Where an oil-dosing pen rests between shots, on the front face of a 45 mm post.

- The pen hangs upright, nozzle down, with its axis 105 mm in front of the post.
- Its stem is 18 mm across. A 28 mm shoulder, 90 mm above the nozzle's tip, is what it can hang by.
- The operator lifts it out upward with one hand; above it, the space is free.
- The nozzle may drip, and no oil should reach the worktop, 400 mm below.
- The post has a vertical T-slot in the middle of its face, for M5 screws.
- Load: the pen's 0.4 kg, and 50 N when it is pushed home.
- Room: 45 mm wide, 140 mm high, 130 mm out from the post.
- One per bench, so 12 a year.

The pen needs holding at its shoulder and catching at its tip, so the holster is a C: a 12 mm spine with an upper arm 18 mm thick and a lower one of 25 mm, 118 mm high overall.

One hole of 18.5 mm is drilled from above through the upper arm and 12 mm into the lower. The pen hangs in the first part, with its tip 3 mm above the lower arm. The second part is a well of about 3 ml for drips, exactly under the nozzle.

It is milled from 6061 plate, 32 mm wide. At the root of the upper arm 50 N gives 50 x 93 / 1,728 mm³, below 3 MPa. Inner corners have a 12 mm radius, which a stout cutter can make. Two 5.5 mm holes in the spine, 30 mm apart, fix it to the slot.

CAD program (FreeCAD, mm):

```python
"""Holster. The pen hangs in its upper arm, over a drip well in the lower one. The post's face is y = 0."""

import FreeCAD as App
import Part
from FreeCAD import Vector

BACK = Vector(0, 1, 0)
UP = Vector(0, 0, 1)
CLEAR = {4: 4.5, 5: 5.5, 6: 6.6, 8: 9, 10: 11}
HALF = 22.5
DEPTH = 940
POST_Y = (442.5, DEPTH - HALF)
POST_FACE = POST_Y[0] - HALF
PEN_Y = 315
PEN_Z = 1243
PEN_STEM_D = 18
PEN_SHOULDER = 90
HOLSTER_W, HOLSTER_SPINE, HOLSTER_Z, HOLSTER_ARMS, HOLSTER_SCREWS = 32, 12, 1215, (25, 18), (48, 78)


def bore(d, depth, point, normal=UP):
    """A cutter that goes down from the point, into a face that looks along normal."""
    return Part.makeCylinder(d / 2, depth, point, -normal)


def edges_across(shape, y):
    """The edges that run along x at the given y."""
    return [e for e in shape.Edges if abs(e.CenterOfMass.x) < 1e-4 and abs(e.CenterOfMass.y - y) < 1e-4]


reach, height = PEN_Y - POST_FACE, PEN_Z + PEN_SHOULDER - HOLSTER_Z
tip, low, high = reach - HOLSTER_W / 2, HOLSTER_ARMS[0], height - HOLSTER_ARMS[1]

outline = [(0, 0), (0, height), (tip, height), (tip, high), (-HOLSTER_SPINE, high), (-HOLSTER_SPINE, low), (tip, low), (tip, 0), (0, 0)]
profile = Part.Face(Part.makePolygon([Vector(-HOLSTER_W / 2, y, z) for y, z in outline]))
holster = profile.extrude(Vector(HOLSTER_W, 0, 0))
holster = holster.makeFillet(12, edges_across(holster, -HOLSTER_SPINE))
holster = holster.makeFillet(3, edges_across(holster, tip))

bores = [bore(PEN_STEM_D + 0.5, height - low + 12, Vector(0, reach, height))]
bores += [bore(CLEAR[5], HOLSTER_SPINE, Vector(0, 0, z), BACK) for z in HOLSTER_SCREWS]
holster = holster.cut(bores)

result = holster
Part.show(result)
```
